This part hangs a servo under a robot's shoulder plate and guides the neck tube that the servo turns. Five a year, indoors.

Datum: the plate's underside, on the neck's axis. The plate has four 3.4 mm holes on a 42 mm square, screwed from above.

The tube is 24.8 mm acetal and turns 60 degrees each way. A clip on it, 34 mm across and 2 mm thick, has its top face 12.8 mm down. It goes on from the side and should let the tube lift about 0.8 mm. Leads leave the tube sideways 21 mm down and swing with it.

The servo's horn faces up at 40 mm, with a 24.8 mm coupling above it. Its case is 40.4 x 20 mm with the axis 10.1 mm from the front end. The ears' top is 54.1 mm down, with holes 49.5 x 10 mm apart. It goes in from below and stalls at 2 N m.

One piece has to be flange, bearing and servo bracket, with open sides for the clip and the leads. That suits powder-printed PA12, which needs no draft and also serves as a plain bearing for the acetal tube.

A 2.5 mm flange carries four 8 mm bosses with 2.3 mm pilots for tapping screws. The bearing is 12 mm long, which leaves the clip its 0.8 mm, and its 25.2 mm bore gives the tube 0.4 mm of play.

Two posts, 18 mm wide, reach 54.1 mm down to the servo's ears. The front one's inner side is hollowed to a 27.2 mm circle, to clear the coupling. A slot 4 mm high lets the clip in, and leaves the front post only 3.5 mm thick there.

That is the front post's weakest section. At stall the posts share a couple of 2 / 0.0495 = 40 N. With a 42 mm lever on a section modulus of 3.5 x 18² / 6 = 189 mm³, this gives 9 MPa, which PA12 carries easily.

The rear post hangs from a tongue of the flange, 19 mm wide, which the same 40 N twists. At the flange's own 2.5 mm, a 53 mm lever on 19 x 2.5² / 3 = 40 mm³ would give 53 MPa, and PA12 shears at about 30 MPa. So the tongue is 8 mm thick all the way from the post to the bearing. A 50 mm lever on 0.25 x 19 x 8² = 304 mm³ then gives about 7 MPa, and the tongue still ends 4 mm above the clip's slot.

CAD program (build123d, mm):

```python
"""Neck mount. The origin is on the neck's axis, level with the underside of the servo's ears, 56.6 below the plate's underside; z points up, x to the front."""

from build123d import *

PANEL = 2
METAL = 1.5
PILOT = 2.3
EAR_PILOT = 2.7
TOP_Z = 424
TRIM_T = 1.5
SERVO_L = 40.4
SERVO_EAR_T = 2.5
SERVO_AX = 10.1
SERVO_MID = SERVO_AX - SERVO_L / 2
SERVO_HOLES = [(SERVO_MID + i * 49.5 / 2, j * 5) for i in (-1, 1) for j in (-1, 1)]
HORN_Z = 16.6
NECK_HORN_Z = 379
NECK_D = 24.8
MOUNT_BOLTS = 42
WASHER_T = 2
NECK_BEARING = 12
NECK_CLIP_D = 34
UP, DOWN = (Align.CENTER, Align.CENTER, Align.MIN), (Align.CENTER, Align.CENTER, Align.MAX)
BRIDGE_Z = TOP_Z - TRIM_T - PANEL


def corners(w, h, at=(0, 0)):
    return [(at[0] + i * w / 2, at[1] + j * h / 2) for i in (-1, 1) for j in (-1, 1)]


def turned(*profile):
    """A half section (radius, z) for revolving about Z."""
    with BuildSketch(Plane.XZ) as section:
        Polygon(*profile, align=None)
    return section.sketch


top = BRIDGE_Z - METAL - NECK_HORN_Z + HORN_Z
with BuildPart() as mount:
    with BuildSketch(Plane.XY.offset(top)):
        RectangleRounded(MOUNT_BOLTS + 9, MOUNT_BOLTS + 9, 4)
    extrude(amount=-2.5)
    with BuildSketch(Plane.XY.offset(top)):
        with Locations((-20, 0)):
            RectangleRounded(39, 19, 2)  # tongue that carries the rear post, thick against twist
    extrude(amount=-8)
    with Locations((0, 0, top)):
        Cylinder(NECK_D / 2 + 3, NECK_BEARING, align=DOWN)  # plain bearing of the neck tube
        with Locations(*corners(MOUNT_BOLTS, MOUNT_BOLTS)):
            Cylinder(4, 8, align=DOWN)
            Cylinder(PILOT / 2, 8, align=DOWN, mode=Mode.SUBTRACT)
    with BuildSketch(Plane.XY.offset(SERVO_EAR_T)):
        with Locations((16.2, 0)):
            RectangleRounded(9.6, 18, 2)  # posts for the servo's ears
        with Locations((-34.9, 0)):
            RectangleRounded(8, 18, 2)
    extrude(amount=top - SERVO_EAR_T)
    with Locations(*[(x, y, SERVO_EAR_T) for x, y in SERVO_HOLES]):
        Cylinder(EAR_PILOT / 2, 9, align=UP, mode=Mode.SUBTRACT)
    r, low = NECK_D / 2 + 0.2, top - NECK_BEARING
    revolve(turned((0, 12.5), (r + 1, 12.5), (r + 1, low), (r, low), (r, top - 0.8), (r + 0.8, top), (0, top)), Axis.Z, mode=Mode.SUBTRACT)
    with Locations((0, 0, low)):
        Box(NECK_CLIP_D + 1, NECK_CLIP_D + 1, 2 * WASHER_T, align=DOWN, mode=Mode.SUBTRACT)  # the clip slides in here

result = mount.part
```
